Fitters reach the cable plugs in a robot's junction box through an opening in its top, 124 by 88 mm, which needs a lid that keeps coolant out to IP67. Taking the opening's centre as datum, the box has six M5 threads at x −69, 0 and 69 and y ±51 in a flat rim of 160 by 125 mm, under a sponge seal that is 2 mm thick when fitted and pushes back with 0.1 MPa. At each thread a steel spacer in the seal, 8 mm across and 2 mm high, takes the screw's force. On top, a steel rest for the cables of two motors must be fixed for good, its foot covering x 46 to 66 and y −2 to 30; 500 lids are built each year.

Opened only for service, the lid can be a plain plate with screws. It is laser-cut from 3 mm mild steel, 153 by 117 mm with 8 mm corners. That leaves 14.5 mm of sealing width round the opening and keeps the edge inside the box's rim.

Six 5.5 mm holes take the M5 screws. The middle pair halves the long sides to 69 mm between screws, so the seal's light pressure hardly bows the plate there.

The cable rest decides the material. Mild steel lets it be welded on top, so no hole for it goes through the lid and nothing more has to be sealed. The lid is painted after that weld. There is no fold or rim, so the part needs no tool of its own.

The model, in CadQuery:

```python
"""Turret lid."""

import cadquery as cq

SHEET = 3  # lids, plates and discs
CLEAR = {3: 3.4, 4: 4.5, 5: 5.5, 6: 6.6, 8: 9, 10: 11, 12: 13.5, 16: 18}

LID_SCREWS = [(x, y) for x in (-69, 0, 69) for y in (-51, 51)]

result = (
    cq.Workplane("XY")
    .rect(153, 117)
    .extrude(SHEET)
    .edges("|Z")
    .fillet(8)
    .faces(">Z")
    .workplane(origin=(0, 0, SHEET))
    .pushPoints(LID_SCREWS)
    .hole(CLEAR[5])
)
```
